- A small catch at the side of a stitching head, to guide loose loops of nylon fibre.
- Seat: a hole in the head's flat side, 2.1 mm in diameter and 11 mm deep, level and square to the face. An M3 set screw presses from the side, 6 mm in.
- Loops should hang 20 to 30 mm out from the face. They are laid in by hand from below and must not slide off the outer end.
- Load: fibre tension only, well under 1 N.
- Nylon snags on any burr.
- 60 a year.

With so little load, the seat chooses the stock: 2 mm round wire in the 2.1 mm hole. Stainless 304 needs no coating that could wear and catch the fibre.

The wire runs straight for 33 mm, 11 mm in the seat and 22 mm in the open. It then turns back under itself in a half circle of 6 mm radius, three times its own thickness, and ends in a 5 mm straight toe. The bend closes the outer end, with its inside 27 mm from the face, so a loop cannot slip off. Between toe and face 17 mm stays open for laying a loop in, and there is 10 mm of height inside the hook.

This is the only bend, so a simple bending jig serves. Tumbling afterwards rounds the cut ends.

The part in FreeCAD (millimetres):

```python
"""Loop guide. The seat's axis is the x axis, z is up; the head's face lies at x = -44, and the wire leaves it toward -x."""

import FreeCAD as App
import Part
from FreeCAD import Vector

GUIDE_D = 2
GUIDE_X = (-33, -66)
GUIDE_R = 6
GUIDE_TOE = 5

start = Vector(GUIDE_X[0], 0, 0)
bend_top = Vector(GUIDE_X[1], 0, 0)
bend_mid = Vector(GUIDE_X[1] - GUIDE_R, 0, -GUIDE_R)
bend_bottom = Vector(GUIDE_X[1], 0, -2 * GUIDE_R)
toe = Vector(GUIDE_X[1] + GUIDE_TOE, 0, -2 * GUIDE_R)

path = Part.Wire([
    Part.LineSegment(start, bend_top).toShape(),
    Part.Arc(bend_top, bend_mid, bend_bottom).toShape(),
    Part.LineSegment(bend_bottom, toe).toShape(),
])
profile = Part.Wire([Part.Circle(start, Vector(1, 0, 0), GUIDE_D / 2).toShape()])
guide = path.makePipeShell([profile], True, False)

result = guide
Part.show(result)
```
